The open end of a gripper's air cylinder needs a closure that a fitter can remove with hand tools. The body's mounting face is z = 0 and the cylinder runs upward from it.

- Bore: 60.325 mm up to a shoulder at z 4.4, then, past a 1.5 mm lead-in cone, 58.4 mm.
- A spiral retaining ring 0.79 mm thick sits on z 2.0. Its inner diameter is about 54 mm.
- Seal: AS568-034 O-ring, 1.78 mm cord, in the 58.4 mm bore.
- The piston comes down to z 9.8, and its 17 mm hub to z 5.8.
- Nothing may stand below z 0, since the gripper bolts to a flat plate.
- Pressure up to 8.3 bar, which pushes with 2.2 kN toward the ring.
- Air must not leak through any hole made for removal.
- 500 a year; oil mist outside.

A thin flange does the locating. It is 60.15 mm across and lies between the retaining ring and the bore's shoulder with 0.2 mm of float, so the ring always springs fully into its groove.

Above it a 58.25 mm spigot carries the O-ring past the lead-in cone. The groove leaves 1.45 mm for the 1.78 mm cord, an 18.5% squeeze. The top ends at z 9.1, 0.7 mm short of the piston, and a 20 mm well clears the hub by 0.8 mm.

Under the well the cap would be thin, so a 42 mm boss fills the space inside the ring down to z 0.4. That makes the floor 4.6 mm thick and still keeps it off the mounting plate.

Two blind 10-32 holes in the boss take screws to draw the cap out. Their drill points stop about 1 mm below the top face.

The rest is round work, so it is turned from 6061-T6, then hard anodised.

The part in FreeCAD (millimetres):

```python
"""End cap."""

import math
import FreeCAD as App
import Part
from FreeCAD import Vector

INCH = 25.4
EDGE = 0.3  # broken edges, and the lead-in of small holes
LEAD_IN = 0.5  # lead-in of bores and seats
SEAL_LEAD = 1.5
JIG_DRILL_POINT = 118
UNF_10_D, UNF_10_PITCH, UNF_10_DRILL = 4.826, 0.794, 4.1  # 10-32 UNF
CAP_SEAT_Z = 4.4
TAP_RUNOUT = 3  # pitches drilled past a blind thread
RING_Z = 2
RING_T = 0.031 * INCH
CAP_D, CAP_FLANGE_D, CAP_FLOAT, CAP_TOP = 58.25, 60.15, 0.2, 9.1
CAP_BOSS_D, CAP_BOSS_Z = 42, 0.4
CAP_GROOVE_W, CAP_GROOVE_D = 2.4, 55.5  # for an AS568-034 O-ring
CAP_WELL_D, CAP_WELL_Z = 20, 5  # room for the piston's hub
CAP_PULL_X, CAP_PULL_DEPTH = 15.5, 4  # two blind 10-32 holes, by which it is drawn out
CAP_FLANGE_Z, CAP_GROOVE_Z = RING_Z + RING_T, CAP_SEAT_Z + SEAL_LEAD
CAP_PULLS = [Vector(side * CAP_PULL_X, 0, CAP_BOSS_Z) for side in (1, -1)]


def point_length(d, point):
    return d / 2 / math.tan(math.radians(point / 2))


def drilled_depth(pitch, depth):
    return round(depth + TAP_RUNOUT * pitch, 1)


r, flange, boss, flange_top = CAP_D / 2, CAP_FLANGE_D / 2, CAP_BOSS_D / 2, CAP_SEAT_Z - CAP_FLOAT
groove_floor, groove_top = CAP_GROOVE_D / 2, CAP_GROOVE_Z + CAP_GROOVE_W
profile = [
    (0, CAP_BOSS_Z), (boss - LEAD_IN, CAP_BOSS_Z), (boss, CAP_BOSS_Z + LEAD_IN), (boss, CAP_FLANGE_Z),
    (flange, CAP_FLANGE_Z), (flange, flange_top), (r, flange_top),
    (r, CAP_GROOVE_Z), (groove_floor, CAP_GROOVE_Z), (groove_floor, groove_top), (r, groove_top),
    (r, CAP_TOP - EDGE), (r - EDGE, CAP_TOP),
    (CAP_WELL_D / 2, CAP_TOP), (CAP_WELL_D / 2, CAP_WELL_Z), (0, CAP_WELL_Z),
]
points = [Vector(x, 0, z) for x, z in profile]
cap = Part.Face(Part.makePolygon(points + points[:1])).revolve(Vector(0, 0, 0), Vector(0, 0, 1), 360)

depth = drilled_depth(UNF_10_PITCH, CAP_PULL_DEPTH)
for place in CAP_PULLS:
    cap = cap.cut(Part.makeCylinder(UNF_10_DRILL / 2, depth, place))
    cap = cap.cut(Part.makeCone(UNF_10_DRILL / 2, 0, point_length(UNF_10_DRILL, JIG_DRILL_POINT),
                                place + Vector(0, 0, depth)))
    cap = cap.cut(Part.makeCylinder(UNF_10_D / 2, CAP_PULL_DEPTH, place))
    cap = cap.cut(Part.makeCone(UNF_10_D / 2 + EDGE, UNF_10_D / 2, EDGE, place))

result = cap
Part.show(result)
```
